A spinning disc carries four water nozzles over a ship's hull at 800 rpm, anticlockwise seen from above; 8 a year. Heights are measured from the hull. Its hollow spindle ends in an 84 mm flange at 52 mm, with four M8 threads on a 66 mm circle and a 30 mm spigot, 5 mm long, that delivers sea water at 125 bar. The bought nozzles are straight, with G1/8 threads, heads 14 mm across flats and 6 mm high, and bonded seals 2 mm thick. Their orifices must lie at 18 mm, on a radius of 194 mm, with jets leaning 15° into the turning. A fixed ring surrounds the disc at 223 mm radius, and a fixed sheet lies above it at 68 mm. Drive torque is 30 N m. Shell and grit fly about beneath it.

Pipes and elbows would be torn off by debris, so the water runs inside the disc. I mill it from 6061 plate, 36 mm thick, and hard anodise it.

Four 18.5 mm channels are drilled from the rim into a 30 mm gallery under the spindle and closed by M20 plugs. Flats at 212 mm seat the plugs, whose 4 mm heads then stay 7 mm clear of the ring. The thinnest wall, 3.4 mm, lies under the O-ring's groove; there 125 bar gives about 41 MPa.

Pressure inside the 48 mm groove pushes disc and spindle apart with 12.5 × 1,810 = 22.6 kN, or 5.7 kN for each M8 screw.

The nozzles' ports are cut at the angle of the jets, so straight nozzles need no aiming. Nozzles and screw heads lie sunk in wells: the face is at 16 mm, 2 mm below the orifices, and debris slides past.

Eight 80 mm holes take off 3.9 kg. Two zinc anodes sit in wells on top, whose floors and threads are masked from the anodising: it insulates, and the zinc must touch bare metal to protect the disc.

CAD program (CadQuery, mm):

```python
"""Jet disc. The ports give the nozzles their aim. Nozzles and screw heads lie sunk in the face."""

import math
import cadquery as cq

PITCH = {3: 0.5, 4: 0.7, 5: 0.8, 6: 1, 8: 1.25, 10: 1.5, 12: 1.75, 16: 2, 18: 2.5}  # ISO coarse threads
CLEAR = {3: 3.4, 4: 4.5, 5: 5.5, 6: 6.6, 8: 9, 10: 11, 12: 13, 16: 17}  # clearance holes
G18 = 9.728
PORT_DEEP = 17
NOZZLE_GAP, NOZZLE_AT, NOZZLE_LEAN, NOZZLE_AIM = 18, (193.5, 15), 15, 75  # the orifice: off the hull, along and beside its channel; the jet: from upright, and round from the radius
NOZZLE_HEAD = (14, 6)
NOZZLE_WELL = 22
NOZZLE_PORT = (8.8, 14, 10)
BONDED_SEAL = (10.37, 15.88, 2.03)  # for G1/8: bore, outside, thickness
DISC_D, DISC_Z, DISC_T, CHANNEL_Z, CHANNEL_D, PLUG_D, PLUG_FLAT = 430, 16, 36, 37, 18.5, 20, 212
DISC_HOLES, GALLERY_D, GALLERY_FLOOR, DISC_SCREW_R, DISC_SCREW_WELL = (150, 80), 30, 25, 33, (15, 11)
DISC_GROOVE = (39.6, 48, 2.3)
DISC_ANODE_R = 90
ANODE_WELL = (42, 6)


def polar(radius, angle):
    return radius * math.cos(math.radians(angle)), radius * math.sin(math.radians(angle))


def turned(profile):
    """A stepped drill, from half its outline as (radius, height)."""
    return cq.Workplane("XZ").polyline(profile).close().revolve(360, (0, 0), (0, 1))


def nozzle_seat(turn):
    """The floor of a nozzle's well; z is the jet, which leans into the turning (1: anticlockwise, seen from above)."""
    (up, out), (along, beside) = polar(1, NOZZLE_LEAN), NOZZLE_AT
    jet = cq.Vector(*polar(out, turn * NOZZLE_AIM), -up)
    seat = cq.Vector(along, turn * beside, NOZZLE_GAP) - jet * (NOZZLE_HEAD[1] + BONDED_SEAL[2])
    return cq.Plane(origin=seat, normal=jet).location


turn = 1

top = DISC_Z + DISC_T
lower = cq.Workplane("XY", origin=(0, 0, DISC_Z))
upper = cq.Workplane("XY", origin=(0, 0, top))

disc = (
    lower.circle(DISC_D / 2).extrude(DISC_T)
    .intersect(lower.rect(2 * PLUG_FLAT, 2 * PLUG_FLAT).extrude(DISC_T))
    .cut(lower.polarArray(DISC_HOLES[0], 22.5, 360, 8).circle(DISC_HOLES[1] / 2).extrude(DISC_T))
    .cut(lower.polarArray(DISC_SCREW_R, 45, 360, 4).circle(CLEAR[8] / 2).extrude(DISC_T))
    .cut(upper.circle(GALLERY_D / 2).extrude(GALLERY_FLOOR - top))
    .cut(upper.circle(DISC_GROOVE[1] / 2).circle(DISC_GROOVE[0] / 2).extrude(-DISC_GROOVE[2]))
    .cut(lower.polarArray(DISC_SCREW_R, 45, 360, 4).circle(DISC_SCREW_WELL[0] / 2).extrude(DISC_SCREW_WELL[1]))
)

rim = cq.Workplane("YZ", origin=(PLUG_FLAT, 0, CHANNEL_Z))
channel = rim.circle(CHANNEL_D / 2).extrude(10 - PLUG_FLAT)
plug = rim.circle(PLUG_D / 2).extrude(-PORT_DEEP)  # M20 x 1.5

port_d, port_depth, thread_depth = NOZZLE_PORT
nozzle = turned([
    (0, DISC_T),
    (NOZZLE_WELL / 2, DISC_T),
    (NOZZLE_WELL / 2, 0),
    (G18 / 2, 0),  # G1/8, with a flat seat to ISO 1179
    (G18 / 2, -thread_depth),
    (port_d / 2, -thread_depth),
    (port_d / 2, -port_depth),
    (0, -port_depth - 0.3 * port_d),
]).val().moved(nozzle_seat(turn))

for a in range(0, 360, 90):
    for tool in (channel.val(), plug.val(), nozzle):
        disc = disc.cut(cq.Workplane(obj=tool).rotate((0, 0, 0), (0, 0, 1), a))

# Blind tapped holes, drilled three pitches deeper than their thread.
core = round(6 - PITCH[6] + 0.01, 1)
thread_end = -ANODE_WELL[1] - 10
core_end = thread_end - 3 * PITCH[6]
anode = turned([
    (0, 0),
    (ANODE_WELL[0] / 2, 0),
    (ANODE_WELL[0] / 2, -ANODE_WELL[1]),
    (3, -ANODE_WELL[1]),
    (3, thread_end),
    (core / 2, thread_end),
    (core / 2, core_end),
    (0, core_end - 0.3 * core),
])
for angle in (45, 225):
    disc = disc.cut(anode.translate((*polar(DISC_ANODE_R, angle), top)))

result = disc
```
